- Job: join two toy beams face to face, by a child's thumb and without tools, many times over.
- Datum: the middle of the gap between the beams, on the common hole axis.
- The beams are 7.8 mm thick and stand 0.2 mm apart.
- Each has a 4.85 mm hole, drafted wider toward both faces, with a counterbore 6.2 mm across and 0.8 mm deep at each face.
- Nothing may stand out of the outer faces, since another beam can lie there.
- Push-in force: 20 N at most. Pull-out force: at least 20 N.
- One joint may carry the whole robot across the axis: 9.3 N.
- Indoor use.
- Needed: 8.6 million a year, in black and some in grey.

The joint must spring many times over, so I choose acetal, which is elastic and slides well. The pin is 15.8 mm long and ends flush with both outer faces.

A 5.9 x 1.7 mm collar sits in the two inner counterbores and sets the depth. The shank is 4.9 mm, 0.05 mm over the hole, which takes out rattle. A 3.2 mm bore leaves 0.85 mm walls, and a slot 1.8 mm wide and 6.6 mm long splits each end into two legs.

Each leg carries a lip that reaches 2.8 mm from the axis. It closes by about 0.4 mm in the hole and opens in the outer counterbore. I estimate 18 N in and 25 N out, to be tested. Across the slotted section, 9.3 N over 7.7 mm² is only 1.2 MPa.

The pin is moulded lying in the parting, with a core from each end. The gate's mark is on a flat of the collar, clear of the counterbore.

The part in CadQuery (millimetres):

```python
"""Pin."""

import cadquery as cq

PITCH = 8.0
CBORE_DEPTH = 0.8
PIN_D, PIN_BORE = 4.9, 3.2
PIN_COLLAR_D, PIN_COLLAR_L = 5.9, 1.7
PIN_FLAT = 2.5  # from the axis to a flat on the collar, which keeps the gate's mark 0.6 from the counterbore
PIN_LIP_R, PIN_LIP_OFFSET, PIN_LIP_RAMP = 2.4, 0.4, 0.35  # an eccentric ring on each leg, with a 45 degree back
PIN_SLOT_W, PIN_SLOT_L = 1.8, 6.6
PLAY = 0.2  # between neighbours on the grid, and in running fits


def pin(pitches, flat=PIN_FLAT):
    """A hollow kit pin along x, one pitch behind its collar and so many ahead.
    Each slotted end snaps into a counterbore with about 18 N, and pulls out with 25 N."""
    ends = {-1: PLAY / 2 - PITCH, 1: pitches * PITCH - PLAY / 2}
    r, collar, low = PIN_D / 2, PIN_COLLAR_L / 2, PIN_LIP_R - PIN_LIP_RAMP

    def half(way):
        return [
            (ends[way], 0),
            (ends[way], r - 0.1),
            (ends[way] - way * 0.2, r),
            (way * collar, r),
            (way * collar, PIN_COLLAR_D / 2),
        ]

    lip = [
        (0, 0),
        (low - 0.15, 0),
        (PIN_LIP_R, CBORE_DEPTH - PIN_LIP_RAMP),
        (low - 0.1, CBORE_DEPTH + 0.1),
        (0, CBORE_DEPTH + 0.1),
    ]
    piece = (
        cq.Workplane("XY")
        .polyline(half(1) + half(-1)[::-1])
        .close()
        .revolve(360, (0, 0, 0), (1, 0, 0))
    )
    for way, x in ends.items():
        for side in (-1, 1):
            middle = side * PIN_LIP_OFFSET
            ring = (
                cq.Workplane("XY")
                .polyline([(x - way * height, middle - side * radius) for radius, height in lip])
                .close()
                .revolve(360, (0, middle, 0), (1, middle, 0))
            )
            piece = piece.union(ring)

    bore = cq.Workplane("YZ").circle(PIN_BORE / 2).extrude(pitches * PITCH, both=True)
    slots = (
        cq.Workplane("XY")
        .pushPoints([(x, 0) for x in ends.values()])
        .slot2D(2 * PIN_SLOT_L, PIN_SLOT_W)
        .extrude(PITCH, both=True)
    )
    piece = piece.cut(bore).cut(slots)
    if flat:
        piece = piece.cut(cq.Workplane("XY", origin=(0, 0, flat)).rect(PITCH, PITCH).extrude(PITCH - flat))
    return piece


result = pin(1)
```
